Design the body that carries a steering fin's shaft through a pressure housing at 300 m. Datum: the housing's outer flat, outward positive.

The flat is 104 × 96 mm, with a 60 mm port and four M5 threads at 39 mm radius on the diagonals. The shaft brings a 12 × 32 × 10 bearing at -10 to 0, a 20 × 35 × 7 pressure seal at 17 to 24 with a 3 mm steel support ring inboard, and a 20 × 42 × 12 bearing at 28 to 40. A seal plate, 68 mm across, closes the outer end at 52; its spigot is 41.9 mm and four M3 screws sit at 27 mm radius, 22° off the hull's length. The servo's bracket takes three M3 at -14, 22 mm radius, ahead and abeam.

A knock puts 500 N on the fin at 254 mm. The sea pushes the shaft inward with 950 N. Salt water outside; 40 a year.

Bearings and seal must share one axis, so this is a turned piece in aluminium 6061-T6 with all its seats bored in one chucking.

The knock sets the bearing loads. With centres 39 mm apart, 500 N at 254 mm puts 3.3 kN on the outer bearing and 2.8 kN on the inner. The bore steps up outward: 32 mm for the small bearing, 35 for the seal, 42 for the large one. Everything but the bracket therefore goes in from outside. The step at 28 mm, less its 0.5 mm chamfer, takes the shaft's 950 N on 368 mm², about 2.6 MPa. The step at 14 mm backs the seal's support ring.

Outside, a 59.8 mm spigot with an O-ring groove enters the port. A flange of 92 × 7 mm fits the flat and takes the four M5 screws; sea pressure only presses it tighter. The neck is 68 mm, like the seal plate.

Hard anodising resists the salt. The mouth above the large seat is bored 0.1 mm wider, so that the bearing still passes once it is coated.

The part in CadQuery (millimetres):

```python
"""Fin cartridge."""

import math
import cadquery as cq

PITCH = {3: 0.5, 4: 0.7, 5: 0.8, 6: 1, 8: 1.25, 10: 1.5, 12: 1.75, 16: 1.5, 20: 1.5, 22: 1.5}  # ISO 261; fine from M16 on
CLEAR = {3: 3.4, 4: 4.5, 5: 5.5, 6: 6.6, 8: 9, 10: 11}  # ISO 273, medium
DIAGONALS = (45, 135, 225, 315)


def sind(angle):
    return math.sin(math.radians(angle))


def cosd(angle):
    return math.cos(math.radians(angle))


def tand(angle):
    return math.tan(math.radians(angle))


def on_face(z, way=1):
    """A workplane on the face at z, which looks up (1) or down (-1)."""
    return cq.Workplane(cq.Plane(origin=(0, 0, z), xDir=(1, 0, 0), normal=(0, 0, way)))


def circle(radius, angles):
    return [(radius * cosd(a), radius * sind(a)) for a in angles]


def mirrored(*angles):
    """Each angle in all four quadrants."""
    return [b for a in angles for b in (a, 180 - a, 180 + a, -a)]


def tapped(places, size, length):
    """Blind threads, drilled three pitches deeper."""
    r, core, depth = size / 2, (size - PITCH[size]) / 2, length + 3 * PITCH[size]
    hole = (
        cq.Workplane("XZ")
        .polyline([(0, 0), (r, 0), (r, -length), (core, -length), (core, -depth), (0, -depth - core * tand(31))])
        .close()
        .revolve(360, (0, 0, 0), (0, 1, 0))
        .val()
    )
    return places.eachpoint(lambda place: hole.moved(place), useLocalCoordinates=True)


PORT_D = 60
COATS = 0.1  # hard anodising on a spigot and in its bore takes so much of their play; the bearings' seats stay bare
FIT, PRESS = 0.08 + COATS, 0.01  # play of a spigot before it is coated; grip of a seat on its bearing
BIG_BEARING, SMALL_BEARING, FIN_SEAL = (20, 42, 12), (12, 32, 10), (20, 35, 7)  # 6004, 6201, DIN 3760
SUPPORT_T = 3
CARTRIDGE_FOOT, CARTRIDGE_FLANGE_D, CARTRIDGE_FLANGE_T, CARTRIDGE_NECK, CARTRIDGE_TOP = -14, 92, 7, 68, 52
SMALL_BEARING_Z, FIN_SEAL_Z, BIG_BEARING_Z = -10, 17, 28
BIG_BEARING_TOP = BIG_BEARING_Z + BIG_BEARING[2]
CARTRIDGE_GROOVE_D = 56.1
PLATE_SCREW_R, PLATE_BORE = 27, BIG_BEARING[1] + COATS  # the bearing passes the coated mouth
CARTRIDGE_BOLTS, PLATE_SCREWS, BRACKET_SCREWS = circle(39, DIAGONALS), circle(PLATE_SCREW_R, mirrored(22)), circle(22, (90, 180, 270))
EDGE = 0.5

spigot_r, flange_r, neck_r = (PORT_D - FIT) / 2, CARTRIDGE_FLANGE_D / 2, CARTRIDGE_NECK / 2
foot_r, small_r, seal_r, big_r = 27 / 2, (SMALL_BEARING[1] - PRESS) / 2, FIN_SEAL[1] / 2, BIG_BEARING[1] / 2
support_z = FIN_SEAL_Z - SUPPORT_T

# half section as (radius, z), up the outside and down the bore
OUTLINE = [
    (spigot_r, CARTRIDGE_FOOT),
    (spigot_r, 0),
    (flange_r, 0),
    (flange_r, CARTRIDGE_FLANGE_T),
    (neck_r, CARTRIDGE_FLANGE_T),
    (neck_r, CARTRIDGE_TOP),
    (PLATE_BORE / 2 + 0.75, CARTRIDGE_TOP),
    (PLATE_BORE / 2, CARTRIDGE_TOP - 2),
    (PLATE_BORE / 2, BIG_BEARING_TOP + 1),
    (big_r, BIG_BEARING_TOP),
    (big_r, BIG_BEARING_Z),
    (seal_r, BIG_BEARING_Z),
    (seal_r, support_z),
    (small_r, support_z),
    (small_r, SMALL_BEARING_Z),
    (foot_r, SMALL_BEARING_Z),
    (foot_r, CARTRIDGE_FOOT),
]

# square outer corners, which get a chamfer
CORNERS = [
    (spigot_r, CARTRIDGE_FOOT),
    (flange_r, 0),
    (flange_r, CARTRIDGE_FLANGE_T),
    (neck_r, CARTRIDGE_TOP),
    (seal_r, BIG_BEARING_Z),
    (small_r, support_z),
    (foot_r, SMALL_BEARING_Z),
    (foot_r, CARTRIDGE_FOOT),
]

cartridge = (
    cq.Workplane("XZ")
    .polyline(OUTLINE)
    .close()
    .revolve(360, (0, 0, 0), (0, 1, 0))
    .edges("%CIRCLE")
    .filter(lambda e: any(math.dist((e.radius(), e.Center().z), corner) < 1e-3 for corner in CORNERS))
    .chamfer(EDGE)
)

groove = on_face(-6.4).circle(PORT_D / 2).circle(CARTRIDGE_GROOVE_D / 2).extrude(6.4 - 3)
bolt_holes = on_face(-1).pushPoints(CARTRIDGE_BOLTS).circle(CLEAR[5] / 2).extrude(CARTRIDGE_FLANGE_T + 2)

result = (
    cartridge.cut(groove)
    .cut(bolt_holes)
    .cut(tapped(on_face(CARTRIDGE_TOP).pushPoints(PLATE_SCREWS), 3, 7.5))
    .cut(tapped(on_face(CARTRIDGE_FOOT, -1).pushPoints(BRACKET_SCREWS), 3, 7.5))
)
```
